The drive of a powered ankle hangs between the two cheeks of the shank's frame and rocks there on a short pin at each side.

Depths are from the cheek's outer face:
- Cheek: aluminium, 5.5 mm thick, bored 8 mm, with a 1 mm lead-in at the outer face. Two M3 threads lie 7.5 mm above and below the bore.
- Drive: a PTFE-lined bush, bore 8 mm, from 5.7 to 13.2 mm.
- A nut turns inside the drive, from 15.5 mm on.

Requirements:
- Carry up to 4.2 kN across each pin, on and off at every step, while the bush rocks, by about 7° at most.
- Go in and come out from outside, with the drive in place.
- Resist sweat.
- 300 a year.

The load sits beyond the cheek, so the pin is a cantilever and its root decides the design. With the force in the middle of the bush, 4,200 N x 9.5 mm / 49.7 mm³ gives about 800 MPa if the cheek's bore lends no support. So the pin is 420 stainless, hardened, with a 1 mm radius at the root that the bore's lead-in makes room for. Fatigue there is to be tested.

The journal is ground to 7.97 mm for the bush. It reaches 13 mm deep, which leaves 2.5 mm to the turning nut.

A flange 22 mm across and 2 mm thick takes two M3 screws through 3.4 mm holes. It keeps the pin from turning, and the pin pulls straight out once they are undone. Pin and flange are turned in one piece.

The part in CadQuery (millimetres):

```python
"""Trunnion pin."""

import cadquery as cq

RUNNING = 0.03
PIN_BORE = 8
PIN_D = PIN_BORE - RUNNING
TRUNNION_FLANGE, TRUNNION_PCD, TRUNNION_REACH, TRUNNION_ROOT = (22, 2), 15, 13, 1


def revolved(profile):
    return cq.Workplane("XZ").polyline(profile).close().revolve(360, (0, 0, 0), (0, 1, 0))


def flanged_pin_profile(flange, thick, reach):
    """Half the section of a pin under its flange, before the root is rounded."""
    return [(0, -reach), (PIN_D / 2 - 0.6, -reach), (PIN_D / 2, 0.6 - reach), (PIN_D / 2, 0), (flange / 2, 0), (flange / 2, thick - 0.3), (flange / 2 - 0.3, thick), (0, thick)]


def flanged_pin(flange, thick, reach, root):
    return (
        revolved(flanged_pin_profile(flange, thick, reach))
        .edges("%CIRCLE")
        .filter(lambda e: abs(e.Center().z) < 1e-4 and e.radius() < flange / 2 - 1e-4)
        .fillet(root)
    )


result = (
    flanged_pin(*TRUNNION_FLANGE, TRUNNION_REACH, TRUNNION_ROOT)
    .faces(">Z")
    .workplane(origin=(0, 0, 0))
    .pushPoints([(0, -TRUNNION_PCD / 2), (0, TRUNNION_PCD / 2)])
    .hole(2 * 1.7, TRUNNION_FLANGE[1] + 1)
)
```
